On a sewer crawler's tether coupling, a stainless union ring turns by hand round a stainless sleeve and must not seize on it. The sleeve is 23.46 mm across from the hull's end face out to a 28 mm collar at 3.8 mm; the ring has a 24.8 mm bore through a flange 2.5 mm thick, and is hollow beyond it to a thread of about 28.9 mm inside. Recovery of the crawler presses the ring towards the collar with 2300 N. Sixty couplings are built a year.

Stainless rubbing on stainless under load galls, so something else has to lie between ring and sleeve in both directions. A flanged bush in phosphor bronze does it in one piece. It is turned with seat and bore in one chucking, as its wall is only 0.6 mm.

The bore of 23.5 runs on the sleeve with 0.04 of play, and the 24.7 outside slips into the ring with 0.1, so the ring can turn on either face if grit jams the other.

The flange, 27.5 across and 1 thick, lies flat between ring and collar. The pull presses it on π/4 × (27.5² − 24.8²) = 111 mm², or 21 MPa, which bronze takes easily. At 27.5 it still passes the ring's thread and is wholly backed by the collar. With the ring's 2.5 it fills 3.5 of the 3.8 space, which leaves 0.3 of end play.

The model, in build123d:

```python
"""Ring bush. z = 0 is its end at the hull, 0.3 off the hull's end face when the flange lies on the collar; z points to the collar."""

from build123d import *

RING_FLANGE = 2.5
RING_BORE = 24.8
RING_BUSH_BORE = 23.5
RING_BUSH_FLANGE = (27.5, 1)  # between the ring and the sleeve's collar


def corners(rows):
    """The (radius, height) corners of a turned outline, from rows (diameter, height) or (diameter, height, chamfer)."""
    plain = [Vector(row[0] / 2, row[1]) for row in rows]
    points = []
    for k, (row, at) in enumerate(zip(rows, plain)):
        neighbours = (plain[k - 1], plain[(k + 1) % len(plain)])
        points += [at + (other - at).normalized() * row[2] for other in neighbours] if len(row) > 2 else [at]
    return [(point.X, point.Y) for point in points]


def half_section(rows):
    with BuildSketch(Plane.XZ) as section:
        with BuildLine():
            Polyline(corners(rows), close=True)
        make_face()
    return section.sketch


def ring_bush_rows():
    seat, top = RING_BORE - 0.1, RING_FLANGE + RING_BUSH_FLANGE[1]
    return [(RING_BUSH_BORE, 0), (seat, 0, 0.2), (seat, RING_FLANGE), (RING_BUSH_FLANGE[0], RING_FLANGE), (RING_BUSH_FLANGE[0], top), (RING_BUSH_BORE, top)]


with BuildPart() as bush:
    revolve(half_section(ring_bush_rows()), Axis.Z)

result = bush.part
```
